- One bush is wanted for two kinds of hinge on a robot: a suspension pivot that rocks ±2°, and a lid pivot that turns 90°.
- Datum for both: the outer face of the fixed bracket, which has a 5.2 mm hole for an M5 screw.
- The moving ear is 3 mm aluminium with a reamed 8 mm hole.
- Suspension: the ear lies from 1.75 to 4.75 mm out. A 10 mm washer outside it is screwed tight, and the ear must stay free.
- Lid: the ear lies from 2.5 to 5.5 mm out, with a 1 mm nylon friction washer, 8.4 x 14 mm, on its inner side. A 15 mm washer outside must press on the ear itself, with 650 N.
- Side load: about 30 N a pivot from the drive's peak thrust.
- 400 a year, run dry.

The two hinges want opposite things: one must not squeeze its ear, the other must. A single length does both. The bush ends 5.0 mm from the bracket, which is 0.25 mm beyond the suspension ear and 0.5 mm short of the lid ear's outer face. The suspension washer therefore clamps on bronze, and the lid washer clamps on the ear.

A flange 12 mm across and 1.5 mm thick holds the ear off the bracket. In the lid it also backs the nylon washer: 650 N over the ring between 8.4 and 12 mm is 11 MPa, which bronze carries easily.

The body is 7.94 mm across, 0.06 mm under the reamed hole, and the bore of 5.2 mm fits the screw closely. Phosphor bronze runs dry against aluminium at these small, slow movements. The bush is turned, drilled and parted from bar, and its flange is faced afterwards.

CAD program (FreeCAD, mm):

```python
"""Pivot bush. Z points out from the bracket; z = 0 is the flange's face toward the ear, 1.5 mm out from the bracket's face."""

import FreeCAD as App
import Part
from FreeCAD import Vector

PLATE = 3
FINE_LEAD = 0.3
BUSH_D, BUSH_BORE, BUSH_FLANGE_D, BUSH_FLANGE, BUSH_PLAY, END_PLAY = 8, 5.2, 12, 1.5, 0.06, 0.25
BUSH_L = PLATE + 2 * END_PLAY


def rims(part, d, *levels):
    """The round edges of diameter d at these heights."""
    return [e for e in part.Edges if isinstance(e.Curve, Part.Circle) and abs(2 * e.Curve.Radius - d) < 1e-3 and any(abs(e.Curve.Center.z - z) < 1e-3 for z in levels)]


bush = Part.makeCylinder(BUSH_FLANGE_D / 2, BUSH_FLANGE, Vector(0, 0, -BUSH_FLANGE))
bush = bush.fuse(Part.makeCylinder((BUSH_D - BUSH_PLAY) / 2, BUSH_L)).removeSplitter()
bush = bush.makeChamfer(FINE_LEAD, rims(bush, BUSH_D - BUSH_PLAY, BUSH_L))
bush = bush.cut(Part.makeCylinder(BUSH_BORE / 2, BUSH_FLANGE + BUSH_L + 2, Vector(0, 0, -BUSH_FLANGE - 1)))

result = bush
Part.show(result)
```
